This part carries the rotor's bearings and the stator of a small fan motor. Two go into each fan module, 200,000 a year.

- Datum: z = 0 at the back of the plastic motor base, which is moulded round the part up to z = 3.2 and must hold it against pull and push.
- Ball bearings 3 × 7 × 3 mm at z = 2.5 to 5.5 and z = 14 to 17, glued in by their outer rings. A spring preloads the inner rings toward +z at the lower bearing and toward -z at the upper, about 2 N.
- Between them a 3 mm shaft turns at up to 20,000 rpm.
- Stator: bore 8.66 mm, from z = 8 to 15, glued on; its lower end needs a stop. Below it, a circuit board with a 10.4 mm bore slips over.
- Stator and bearings must share one axis closely, as the magnet runs near the iron.

Concentricity decides the process. I turn the tube from brass C360 bar in one chucking, so both bearing seats and the stator's seat run true to each other. Brass cuts quickly and is not magnetic.

- The seats are bored to 7.02 mm, which leaves room for the glue round a 7 mm ring. Between them the bore drops to 6 mm. Its two shoulders, at z = 5.5 and 14, stop the outer rings and take the preload.
- Outside, the foot is 10 mm up to z = 8 and the neck 8.6 mm above. The step locates the stator, and the foot still passes the board's 10.4 mm bore.
- A groove 1 mm wide and 9 mm in diameter, at z = 1.1, fills with plastic and locks the tube in the base. The wall there is still 1.0 mm; the thinnest, at the upper bearing, is 0.8.
- Chamfers of 0.2 mm lead the bearings in.

The model, in CadQuery:

```python
"""Bearing tube."""

import cadquery as cq

BEARING_D = 7
BEARING_W = 3
TUBE_D, TUBE_L, TUBE_BORE, FOOT_D, TUBE_SEAT = 8.6, 17, 6, 10, BEARING_D + 0.02  # room for retaining compound
KEY_D, KEY_W, KEY_Z, LEAD_IN = 9, 1, 1.1, 0.2
BEARING_Z = (2.5, TUBE_L - BEARING_W)
CORE_Z = 8


def turned(profile):
    """A solid of revolution about z, from (r, z) corners."""
    return cq.Workplane("XZ").polyline(profile).close().revolve(360, (0, 0, 0), (0, 1, 0))


seat, bore, foot, key, neck = (d / 2 for d in (TUBE_SEAT, TUBE_BORE, FOOT_D, KEY_D, TUBE_D))
low, high = BEARING_Z[0] + BEARING_W, BEARING_Z[1]

result = turned([(seat, LEAD_IN), (seat + LEAD_IN, 0), (foot, 0), (foot, KEY_Z), (key, KEY_Z), (key, KEY_Z + KEY_W), (foot, KEY_Z + KEY_W), (foot, CORE_Z), (neck, CORE_Z),
               (neck, TUBE_L - LEAD_IN), (neck - LEAD_IN, TUBE_L), (seat + LEAD_IN, TUBE_L), (seat, TUBE_L - LEAD_IN), (seat, high), (bore, high), (bore, low), (seat, low)])
```
